We need 400 sockets a year that join a drone's landing legs to its belly. Take as datum the point where the leg's axis meets the underside of the 3 mm belly plate. The leg is a carbon tube, 30 mm outside, that leans outward 20° from vertical; its top end lies 24 mm down the axis. The plate has four holes for M4 screws, put in from above: 21 mm inboard and 13 mm outboard of the datum, each 12.5 mm to either side. A collar on the leg begins 124 mm down the axis.

The foot is 703 mm down the leg. In a hard landing it pushes straight up with 435 N, and any help from the rails between the legs should be ignored. Expect rain, mud and rough handling.

The splay turns 435 N at the foot into 435 × 0.241 = 105 N m at the belly, so this part is sized for bending.

Its level flange runs from 27 mm inboard to 31 mm outboard. The landing tips it about the outer edge, and the inboard screws resist on a 52 mm lever, with about 0.9 kN each. An 8 mm flange makes the M4 threads two diameters long.

A 36 mm boss leads from the flange into a round socket, 34 mm outside. The tube is bonded 50 mm deep, with two rivets and a cross bolt as a second hold. At the bolt holes the socket alone sees about 76 MPa, well within 6061-T6.

Flange and leaning boss are one side profile, so they are milled in one go. The socket is then turned on the leg's axis. A 20 mm hole through the top saves weight.

CAD program (CadQuery, mm):

```python
"""Leg socket. The origin is the datum; z runs up the leg's axis, 20 degrees off vertical, and x points outboard."""

import math
import cadquery as cq

BOTH = (-1, 1)


def sin(degrees):
    return math.sin(math.radians(degrees))


def cos(degrees):
    return math.cos(math.radians(degrees))


PITCH = {3: 0.5, 4: 0.7, 5: 0.8, 6: 1.0}
BOND = 0.1  # a bonded or clamped socket is this much over its tube
LEAD = 0.5  # lead-in chamfer
RIVET_HOLE = 4.1
SPLAY = 20
LEG_D = 30
LEG_IN = 24
COLLAR_D = 34
LEG_FLANGE, LEG_FLANGE_T, LEG_BOSS, LEG_BOSS_L, LEG_SOCKET_L = (-27, 31), 8, 36, 23, 74
LEG_SCREWS = [(x, s * 12.5) for x in (-21, 13) for s in BOTH]
SOCKET_RIVET = 54
SOCKET_BOLT = 66

LEG_BORE_R, LEG_WAY = (LEG_D + BOND) / 2, 20
LEVEL = cq.Plane(origin=(0, 0, 0), xDir=(cos(SPLAY), 0, -sin(SPLAY)), normal=(sin(SPLAY), 0, cos(SPLAY)))  # the belly's plane, seen from a leg
LEG_SOCKET_SECTION = [(LEG_WAY / 2, -LEG_BOSS_L), (COLLAR_D / 2, -LEG_BOSS_L), (COLLAR_D / 2, LEAD - LEG_SOCKET_L), (COLLAR_D / 2 - LEAD, -LEG_SOCKET_L),
                      (LEG_BORE_R + LEAD, -LEG_SOCKET_L), (LEG_BORE_R, LEAD - LEG_SOCKET_L), (LEG_BORE_R, -LEG_IN), (LEG_WAY / 2, -LEG_IN)]


def leg_socket_body(length):
    """A level flange on a boss that leans with the leg."""

    def level(x, z):
        p = LEVEL.toWorldCoords((x, 0, z))
        return p.x, p.z

    def neck(x):
        return x, (-LEG_FLANGE_T - x * sin(SPLAY)) / cos(SPLAY)

    def edge_at(x, z):
        return cq.selectors.NearestToPointSelector((x, 0, z))

    half = LEG_BOSS / 2
    side = [level(LEG_FLANGE[0], 0), level(LEG_FLANGE[0], -LEG_FLANGE_T), neck(-half), (-half, -length), (half, -length), neck(half),
            level(LEG_FLANGE[1], -LEG_FLANGE_T), level(LEG_FLANGE[1], 0)]
    return (
        cq.Workplane("XZ")
        .polyline(side).close()
        .extrude(half, both=True)
        .edges(edge_at(*neck(-half)) + edge_at(*neck(half)))
        .fillet(5.2)
    )


collar = cq.Workplane("XZ").polyline(LEG_SOCKET_SECTION).close().revolve(360, (0, 0, 0), (0, 1, 0))
way = cq.Workplane("XY", origin=(0, 0, -LEG_IN)).circle(LEG_WAY / 2).extrude(LEG_IN + LEG_WAY / 2)

# Four M4 screws; the outboard pair are blind threads, the core hole two pitches deeper.
screws = cq.Workplane(LEVEL).pushPoints(LEG_SCREWS).circle(4 / 2).extrude(-LEG_FLANGE_T)
cores = cq.Workplane(LEVEL).pushPoints(LEG_SCREWS[2:]).circle((4 - PITCH[4]) / 2).extrude(-(LEG_FLANGE_T + 2 * PITCH[4]))

rivets = cq.Workplane("XZ", origin=(0, 0, -SOCKET_RIVET)).circle(RIVET_HOLE / 2).extrude(COLLAR_D, both=True)
bolt = cq.Workplane("YZ", origin=(0, 0, -SOCKET_BOLT)).circle(RIVET_HOLE / 2).extrude(COLLAR_D, both=True)

result = (
    leg_socket_body(LEG_BOSS_L)
    .union(collar)
    .cut(way)
    .cut(screws)
    .cut(cores)
    .cut(rivets)
    .cut(bolt)
)
```
